A small drone gimbal has a motor board on the back of its roll drive. This piece closes it and clamps the board to the housing. Datum: roll axis; x right, y up, rear face of the board at z = -3.2 mm, rear is -z.

1. Board outline: radius 11, joined to a box from x = -11 to 11 and y = 0 to 27, which reaches x = -15.3 above y = 10.5.
2. M1.6 × 6 countersunk screws pass through at (-4.3, -7.8), (4.3, -7.8) and (0, 14.5).
3. Locating pegs, 1.4 mm across, stand 0.8 mm out of the board at (-8.8, 6.5) and (8.8, 24.8).
4. An angle sensor, 12 × 11 mm, and the turning shaft in it reach z = -5.3 on the axis.
5. A cable port, 10 × 2.9 mm, centred at (-9, 24), reaches z = -7.5 and opens rearward. Live copper surrounds it.
6. Dry outdoor use, light knocks; 20,000 a year.

The port stands taller than anything else on this side of the board, and its cable must go in from behind. I leave that corner of the cover open instead of raising the whole lid. The wall steps round the port, 1.0 mm from its end and 1.3 mm from its side. Because live copper runs under that wall, its rim is lifted 0.8 mm off the board there.

Elsewhere the cover is a shell 3.5 mm high and 2.4 mm deep inside, which clears sensor and shaft by 0.3 mm and leaves a 1.1 mm floor. Its rim, about 1.2 mm wide, presses on the board's edge. Bosses stand at the lower screws and the pegs, and a free post at (0, 14.5) presses the board's middle.

It is die-cast in A380, parted at the rim, with 1.5° of draft outside and 3° inside. Only the holes are drilled: countersinks that put the heads 0.4 mm under the face, and 1.7 mm holes over the pegs.

The model, in CadQuery:

```python
"""Roll cover."""

import cadquery as cq

DRAFT = 1.5
CORE_DRAFT = 3
WALL = 1.2
CAST_R, FLOOR_R, EDGE_R = 0.9, 0.5, 0.4
M16_CLEAR = 1.8
M16_HEAD = 2.8
HOUSING_T = 2.2
BOARD_T = 1
BOARD_Z = -HOUSING_T - BOARD_T
COVER_T, COVER_ROOM = 3.5, 2.4
COVER_Z = BOARD_Z - COVER_T
COVER_SINK, SINK_D = 0.4, 3  # the cover screws' heads lie this far under the face
BOSS_D = 3.8
PEG_HOLE = 1.7
PEG_ROOM = 1.3
ROLL_R, ROLL_LEFT, ROLL_BOX_FROM, ROLL_BOX_TO = 11, -15.3, 10.5, 27
ROLL_SCREWS = [(-4.3, -7.8), (4.3, -7.8), (0, 14.5)]
ROLL_PEGS = [(-8.8, 6.5), (8.8, 24.8)]
PORT_AT, PORT_SIZE = (-9, 24), (10, 2.9, 4.3)  # 8 pins at 1.0, JST SH
PORT_RELIEF = 0.8  # round the port, the cover's wall stands this far off the board's copper


def roll_outline(inset=0):
    """A round end and a box, which stands out on the left; the port stands in the open corner."""
    r, left, low, top = ROLL_R - inset, ROLL_LEFT + inset, ROLL_BOX_FROM + inset, ROLL_BOX_TO - inset
    x = PORT_AT[0] + PORT_SIZE[0] / 2 + 1 + inset
    y = PORT_AT[1] - PORT_SIZE[1] / 2 - 1.3 - inset
    port_r = 1 + inset
    return (
        cq.Workplane("XY")
        .moveTo(-r, 0)
        .threePointArc((0, -r), (r, 0))
        .lineTo(r, top - 1)
        .tangentArcPoint((-1, 1))
        .lineTo(x, top)
        .lineTo(x, y + port_r)
        .tangentArcPoint((-port_r, -port_r))
        .lineTo(left, y)
        .lineTo(left, low + 1)
        .tangentArcPoint((1, -1))
        .lineTo(-r - 1, low)
        .tangentArcPoint((1, -1))
        .close()
    )


def room(outline, bosses):
    """What is hollow inside an outline: the bosses stay, and the corners are round."""
    area = (
        cq.Sketch()
        .face(outline.val())
        .push(bosses)
        .circle(BOSS_D / 2, mode="s")
        .reset()
        .clean()
    )
    wire = area.faces().val().outerWire()
    corners = wire.offset2D(-CAST_R)[0].offset2D(CAST_R)[0]
    return cq.Workplane(corners).toPending()


def port_relief():
    x0, x1 = ROLL_LEFT - 1, PORT_AT[0] + PORT_SIZE[0] / 2 + 1 + 2 * WALL
    y0, y1 = PORT_AT[1] - PORT_SIZE[1] / 2 - 1.3 - 2 * WALL, ROLL_BOX_TO + 1
    return (
        cq.Workplane("XY", origin=(0, 0, BOARD_Z))
        .moveTo((x0 + x1) / 2, (y0 + y1) / 2)
        .rect(x1 - x0, y1 - y0)
        .extrude(-PORT_RELIEF, taper=CORE_DRAFT)
    )


def roll_cover_casting():
    body = (
        roll_outline()
        .extrude(-COVER_T, taper=DRAFT)
        .faces("<Z")
        .edges()
        .fillet(EDGE_R)
        .translate((0, 0, BOARD_Z))
    )
    hollow = (
        room(roll_outline(WALL), ROLL_SCREWS[:2] + ROLL_PEGS)
        .extrude(-COVER_ROOM, taper=CORE_DRAFT)
        .faces("<Z")
        .edges()
        .fillet(FLOOR_R)
        .translate((0, 0, BOARD_Z))
    )
    boss = (
        cq.Workplane("XY", origin=(0, 0, BOARD_Z - COVER_ROOM))
        .pushPoints(ROLL_SCREWS[2:])
        .circle((BOSS_D + 0.25) / 2)
        .extrude(COVER_ROOM, taper=CORE_DRAFT)
    )
    return body.cut(hollow).union(boss).cut(port_relief())


def screw_hole():
    """A screw's hole with its sunk head, from the cover's face up."""
    recess = COVER_SINK - (SINK_D - M16_HEAD) / 2
    return (
        cq.Workplane("XZ")
        .polyline([
            (0, 0),
            (SINK_D / 2, 0),
            (SINK_D / 2, recess),
            (M16_CLEAR / 2, recess + (SINK_D - M16_CLEAR) / 2),
            (M16_CLEAR / 2, COVER_T),
            (0, COVER_T),
        ])
        .close()
        .revolve(360, (0, 0), (0, 1))
    )


cover = roll_cover_casting()
for x, y in ROLL_SCREWS:
    cover = cover.cut(screw_hole().translate((x, y, COVER_Z)))

pegs = (
    cq.Workplane("XY", origin=(0, 0, BOARD_Z))
    .pushPoints(ROLL_PEGS)
    .circle(PEG_HOLE / 2)
    .extrude(-PEG_ROOM)
)

result = cover.cut(pegs)
```
